A small brushed motor (0.74 mN m at 9,700 rpm) drives each joint of a toy-sized robot arm, and the first gear stage must hold the joint still when the current is off. Design the piece that sits on the motor's 2 mm shaft, which stands 12.5 mm out of the motor's face, and drives an acetal 32-tooth spur wheel of module 0.5, 2 mm wide, whose axis crosses 10.5 mm away. The wheel's axis is 11.6 mm from the motor's face in four of the drives and 8.8 mm in the fifth, another gear begins 14 mm from that face, the stage runs without grease, and 300,000 are needed a year.

Holding without a brake calls for a single-start worm with a flat lead. At module 0.5 the lead is 1.57 mm, and the centre distance leaves a pitch diameter of 5 mm, so the thread climbs at 5.7 degrees. Dry acetal has a friction angle of about 11 degrees, so the wheel can't drive it back. The same friction leaves an efficiency of only about 0.31.

Acetal runs dry and moulds accurately. The worm lies in the parting between two mould halves, and a slide forms its bore.

It is 8.8 mm long and stands from 4.5 to 13.3 mm off the motor, which covers both wheel positions and stays clear of the next gear. The outside is 5.9 mm and the root 3.75 mm.

The bore is 1.95 mm for a press fit and 8 mm deep. The worm is pushed on until the shaft meets the floor, which sets its place without a gauge. A 1 mm vent through the floor lets the air out.

CAD program (build123d, mm):

```python
"""Worm. z = 0 is its end toward the motor, 4.5 mm off the motor's face, and z points away from the motor."""

import math
from functools import cache
from build123d import *

PUSH_FIT = 0.05
MODULE = 0.5
WHEEL_TEETH = 32
SHAFT_D = 2
WORM_SPACING = 10.5
WORM_D, WORM_ROOT, WORM_THREAD, WORM_START, WORM_LENGTH, WORM_VENT = 5.9, 3.75, 0.66, 4.5, 8.8, 1
MOTOR_SHAFT = 12.5
LEAD = math.pi * MODULE
ORIGIN = (0, 0)
CUT = Mode.SUBTRACT


def outline(*corners, r=0):
    """A closed outline. A corner given as (mid, end) is reached by an arc through mid."""
    with BuildSketch() as sketch:
        with BuildLine():
            here = corners[0]
            for step in (*corners[1:], corners[0]):
                if isinstance(step[0], tuple):
                    ThreePointArc(here, *step)
                    here = step[1]
                elif math.dist(here, step) > 1e-6:
                    Line(here, step)
                    here = step
        make_face()
        if r:
            fillet(sketch.vertices(), r)
    face = sketch.sketch.face()
    return Sketch([face if face.normal_at().Z > 0 else -face])


def spin(profile, *places, arc=360, mode=Mode.ADD):
    """Revolves an (r, z) profile about z, at each place."""
    solid = Solid.revolve(Plane.XZ * profile.face(), arc, Axis.Z)
    add([(p if isinstance(p, Location) else Pos(*p)) * solid for p in places or [ORIGIN]], mode=mode)


def bore(d, z0, z1, *places, lead=0, draft=0):
    """A hole, d across at its mouth z0, with a lead-in there."""
    way, r = math.copysign(1, z1 - z0), d / 2 - abs(z1 - z0) * math.tan(math.radians(draft))
    spin(outline((0, z0), (d / 2 + lead, z0), (d / 2, z0 + way * lead), (r, z1), (0, z1)), *places, mode=CUT)


@cache
def make_worm():
    flank, pitch_r = math.tan(math.radians(20)), WORM_SPACING - MODULE * WHEEL_TEETH / 2
    half = lambda r: (LEAD - WORM_THREAD) / 2 + (r - pitch_r) * flank
    root, top = WORM_ROOT / 2, WORM_D / 2 + 0.1
    section = Plane.XZ * outline((root, -half(root)), (top, -half(top)), (top, half(top)), (root, half(root)))
    groove = Solid.sweep(section.face(), Wire([Edge.make_helix(LEAD, LEAD, pitch_r)]), is_frenet=True)
    with BuildPart() as worm:
        add(Rot(0, 0, 45) * Solid.make_cylinder(WORM_D / 2, WORM_LENGTH))
        for turn in range(-1, math.ceil(WORM_LENGTH / LEAD) + 1):
            add(Pos(0, 0, turn * LEAD) * groove, mode=CUT)
        bore(SHAFT_D - PUSH_FIT, 0, MOTOR_SHAFT - WORM_START, lead=0.2)  # pressed on until the shaft's end meets the floor
        bore(WORM_VENT, 0, WORM_LENGTH)
    return worm.part


result = make_worm()
```
